Part of a tall scanner tower: an arm that holds the fixed end of a vertical cable chain beside the column. One per machine, five a year.

- Datum: the column's side face, and its front face for depth.
- The side face is flat from 16 to 284 mm behind the front face. The arm may join it there.
- The chain is 100 mm wide, centred 225 mm out from the side face. Its back lies against the arm, 239 mm behind the column's front face.
- Two M5 screws, 74 mm apart across the chain, hold it. They enter from the front.
- Chain and leads hang with about 100 N and swing as the lift moves.
- Indoors.

Depth is what limits this arm. From the chain's back to the end of the column's flat there are 45 mm, so I take a 60 × 40 × 5 hollow section and lay it with the 40 mm side front to back. The 60 mm side stands upright, where it best resists the hanging weight.

The load is small: 100 N at 225 mm is 23 N·m, under 2 MPa. The wall is 5 mm for the sake of the threads. It gives the two M5 screws about six turns straight in the tube, with no nuts to reach inside.

The piece is sawn square from S355 tube, 315 mm long, and welded to the column by one end. The threads are 188 and 262 mm from that end, which centres the chain at 225 mm.

The model, in FreeCAD:

```python
"""Chain arm. X runs out from the column's side face. As mounted, Y is up and Z, called UP below, points to the rear; z = 0 is the tube's middle, 259 mm behind the column's front face."""

import FreeCAD as App
import Part
from FreeCAD import Vector

UP = Vector(0, 0, 1)

ARM_TUBE = (60, 40, 5)
Y_CHAIN = (100, 30, 75)
Y_CHAIN_X = -335
CHAIN_EAR = 13
TOWER_TUBE = (150, 300, 8)
TOWER_X = -35
TOWER_LEFT = TOWER_X - TOWER_TUBE[0] / 2
CHAIN_ARM_L = 315


def rounded_bar(width, height, radius, length):
    """A solid bar along X, with its long edges rounded."""
    bar = Part.makeBox(length, width, height, Vector(0, -width / 2, -height / 2))
    return bar.makeFillet(radius, [e for e in bar.Edges if e.BoundBox.XLength > length / 2])


def tube(size, length):
    """A hollow section, along X."""
    width, height, wall = size
    outside = rounded_bar(width, height, 2 * wall, length)
    inside = rounded_bar(width - 2 * wall, height - 2 * wall, wall, length)
    return outside.cut(inside)


def chain_screws(size, at, side):
    """The fixed end is screwed inside the side bands (side -1), the moving end by ears outside them (side 1)."""
    x = size[0] / 2 + side * CHAIN_EAR
    return [(-x, at), (x, at)]


middle = Y_CHAIN_X
screws = chain_screws(Y_CHAIN, 0, -1)

part = tube(ARM_TUBE, CHAIN_ARM_L)
for x, y in screws:
    start = Vector(TOWER_LEFT - middle + x, y, -ARM_TUBE[1] / 2)
    part = part.cut(Part.makeCylinder(5 / 2, ARM_TUBE[2], start, UP))

result = part
Part.show(result)
```
